Closes the rear of a server power supply's case and lets in its cooling air, 5.8 l/s, with little resistance. Datum: outer bottom left corner of the rear end, x right, z up, in mm, with left and right as seen from the case's front; depths run forward from the rear end.
- Side walls have inner faces at x 0.8 and 67.2. Each takes M2.5 screws 5 mm deep, at z 12 and 29.
- Floor top at z 0.8, cover underside at z 38.8.
- A rim inside the right wall reaches z 6.5.
- In the top left corner the cover steps in, and fills everything left of x 4.8 and above z 35.2.
- A circuit board's card edge comes out through the grille: 55 wide, 1.6 thick, centred at x 32, underside z 4. The board's full width ends 1.5 mm deep.
- Fitted last, from behind.
- Yearly need: 200,000.

Air area decides this part. I punch 71 square vents of 4.2 mm at 5 mm pitch, which leaves webs of 0.8 mm, one sheet thickness and the least the die should cut. They open about 1,240 mm², roughly half the plate. The vent in the stepped corner is left out.

An arch 56 mm wide, up to z 7.1, clears the card edge by 0.5 mm on each side. It also lets air in above and below the board. The vents alone would pass 5.8 l/s at 4.7 m/s, and the arch lowers that.

The material is 0.8 mm galvanised steel, progressively stamped and then tumbled. The plate itself lies within the last 0.8 mm, so it stays 0.7 mm behind the board. Two side flanges run forward inside the walls, starting at z 8 to miss the rim. Each has two extruded, tapped collars, so the screws need no nuts and the grille can go on last.

The part in CadQuery (millimetres):

```python
"""Rear grille. Square vents over an arch for the card edge, which also lets air in under the board.

The origin is the case's front bottom left corner, 183 mm in front of the brief's datum; y runs to the rear.
"""

import math

import cadquery as cq

WIDTH, LENGTH, HEIGHT = 68, 183, 39.6
T = 0.8  # sheet thickness, and inside radius of the bends
R = 2 * T  # outside radius of the bends
PLAY = 0.2
KEY_X = 4
KEY_Z = 36
RIM_Z = 6.5
GRILLE_Y = 174.5
GRILLE_SCREWS = [(178, 12), (178, 29)]
SCREW_D = 2.5
COLLAR_H = 0.9
VENT, VENT_PITCH, VENTS, VENT_Z = 4.2, 5, (12, 6), 22.9
BOARD_Z = 4
BOARD_T = 1.6
DECK = BOARD_Z + BOARD_T
EDGE_X = 32
EDGE_W = 55


def front(y):
    """The plane at y with x and z as its axes; it extrudes to the front."""
    return cq.Workplane("XZ", origin=(0, y, 0))


def side(x):
    """The plane at x with y and z as its axes; it extrudes to the right."""
    return cq.Workplane("YZ", origin=(x, 0, 0))


z0, z1, left, right, top, key_x, key_z = RIM_Z + 1.5, KEY_Z - 3, T + R, WIDTH - T - R, HEIGHT - T - PLAY, KEY_X + T + PLAY, KEY_Z - T - PLAY
columns, rows = VENTS
vents = [
    (WIDTH / 2 + (i - (columns - 1) / 2) * VENT_PITCH, VENT_Z + (j - (rows - 1) / 2) * VENT_PITCH)
    for i in range(columns)
    for j in range(rows)
]

panel = (
    front(LENGTH)
    .polyline([(left, T + PLAY), (right, T + PLAY), (right, top), (key_x, top), (key_x, key_z), (left, key_z)])
    .close()
    .extrude(T)
    .edges("|Y")
    .fillet(0.5)
)
openings = (
    front(LENGTH)
    .pushPoints([(x, z) for x, z in vents if x > key_x + VENT or z < key_z - VENT])
    .rect(VENT, VENT)
    .extrude(T)
    .edges("|Y")
    .fillet(0.5)
)
arch = (
    front(LENGTH)
    .center(EDGE_X, (DECK + 1.5) / 2)
    .rect(EDGE_W + 1, DECK + 1.5)
    .extrude(T)
    .edges("|Y")
    .fillet(0.5)
)
panel = panel.cut(openings).cut(arch)

# side flange with its bend and tapped collars
bend_y = LENGTH - R
diagonal = math.sqrt(0.5)
flange = (
    cq.Workplane("XY", origin=(0, 0, z0))
    .moveTo(T, GRILLE_Y)
    .lineTo(T, bend_y)
    .threePointArc((left - R * diagonal, bend_y + R * diagonal), (left, LENGTH))
    .lineTo(left, LENGTH - T)
    .threePointArc((left - T * diagonal, bend_y + T * diagonal), (R, bend_y))
    .lineTo(R, GRILLE_Y)
    .close()
    .extrude(z1 - z0)
    .edges("|X")
    .fillet(1)
)
collars = side(R).pushPoints(GRILLE_SCREWS).circle((SCREW_D + T) / 2).extrude(COLLAR_H)
holes = side(0).pushPoints(GRILLE_SCREWS).circle(SCREW_D / 2).extrude(2 * R)
flange = flange.union(collars).cut(holes)

result = panel.union(flange).union(flange.mirror("YZ", (WIDTH / 2, 0, 0)))
```
